Bar that carries a spray gun in front of a robot's wrist. Heights are from the tool flange's face, z along the bar.

- A socket with an 18.1 mm bore holds it from 4 to 23 mm, with adhesive in the gap and a 4 mm cross pin at 11 mm, along y.
- A handle block with an 18.03 mm bore slides on, is glued, and is pinned at 118 mm, again with a 4 mm pin along y.
- The gun's clamp has a 16 mm bore and is 50 mm long, from 243 to 293 mm. It goes on from the free end. Two M6 set screws press on the bar from +x, at 256 and 280 mm.

The gun must always return to the same height and direction after it has been off for cleaning. The tool may weigh 4 kg; peak bending is 31.5 N m. Keep it light, as the wrist carries it. Solvent and paint. 60 a year.

Two things matter here: little bending, and a gun that goes back to the same place.

For the first, the bar stays a full 18 mm up to the clamp. In 7075 aluminium, 31.5 N m at the socket's mouth gives 31,500 / 573 = 55 MPa. A 4 kg tool at the clamp's middle bends it by about 0.5 mm. Steel would bend a third as much but weigh nearly three times as much.

For the second, the last 50 mm are turned down to 16 mm. The clamp stops at the shoulder, which sets its height. A flat 38 mm long, 6.5 mm from the axis, faces the set screws and sets its direction. The flat ends short of the bar's tip, so a slack screw catches there after 4 mm and the gun can't slide off.

Drawn rod has the right diameter already, so only the seat is turned. Two 4 mm cross holes along y take the pins.

The model, in build123d:

```python
"""Gun stem. The tool flange's face, from which the brief counts heights, is at z = 67."""

from build123d import *

SNUG = 0.02
FLANGE_FACE = 67
CROSS_PIN = 4
STEM_PIN_AT = 78
STEM_D = 18
STEM_END = 360
PEG_AT = 185
PEG_TILT = 10
STEM_SEAT, STEM_FLAT = 16, 6.5  # the gun's clamp stops at this seat's shoulder, and its screws bear on the flat
PEG_BLOCK = (30, -17, 45)
PEG_PIN_AT = 32
GUN_CLAMP = (50, 45, 40)
GUN_CLAMP_X = 335
ON_FLOOR, HANGING = (Align.CENTER, Align.CENTER, Align.MIN), (Align.CENTER, Align.CENTER, Align.MAX)


def across(side, out=0, at=(0, 0), turn=0):
    """On an axis parallel to y, through (x, z): z points away from the plane y = 0, x is turned toward +z."""
    return Pos(at[0], side * out, at[1]) * Rot(-90 * side, 0, 0) * Rot(0, 0, -side * turn)


def radial(r, angle, z):
    """On a cylinder about z, pointing outward."""
    return Rot(0, 0, angle) * Pos(r, 0, z) * Rot(0, 90, 0)


def drill(spots, d, depth):
    with Locations(*spots):
        Cylinder(d / 2, depth, align=HANGING, mode=Mode.SUBTRACT)


def spin(points):
    with BuildSketch(Plane.XZ, mode=Mode.PRIVATE) as half:
        Polygon(*points, align=None)
    revolve(half.sketch, Axis.Z)


def turn(start, outside, bore=(), edge=0.5):
    """A stepped round body from z = start. Each step is (diameter, the z at which it ends); outer corners are chamfered."""
    def stairs(steps):
        return [p for (d, z), z0 in zip(steps, [start] + [z for _, z in steps]) for p in (Vector(d / 2, z0), Vector(d / 2, z))]
    ring = stairs(outside) + stairs(bore or [(0, outside[-1][1])])[::-1]
    points = []
    for before, here, after in zip(ring[-1:] + ring, ring, ring[1:] + ring[:1]):
        back, on = before - here, after - here
        size = min(edge, 0.4 * back.length, 0.4 * on.length)
        points += [here + back.normalized() * size, here + on.normalized() * size] if size and here.X and on.cross(back).Z > 0 else [here]
    spin([(p.X, p.Y) for p in points])


PEG, STEM_PIN = Pos(0, 0, PEG_AT) * Rot(0, 90 + PEG_TILT, 0), radial(21, 90, STEM_PIN_AT)
PEG_PINS = [across(1, PEG_BLOCK[0] / 2, (0, z)) for z in (0, PEG_PIN_AT)]  # the handle block's two pins; only the first passes through this bar

shoulder = GUN_CLAMP_X - GUN_CLAMP[0] / 2
with BuildPart() as stem:
    turn(FLANGE_FACE + 4, [(STEM_D, shoulder), (STEM_SEAT - SNUG, STEM_END)])
    with Locations(radial(STEM_FLAT, 0, GUN_CLAMP_X)):
        Box(GUN_CLAMP[0] - 12, STEM_D, STEM_D, align=ON_FLOOR, mode=Mode.SUBTRACT)
    drill([STEM_PIN, PEG * PEG_PINS[0]], CROSS_PIN, 42)

result = stem.part
```
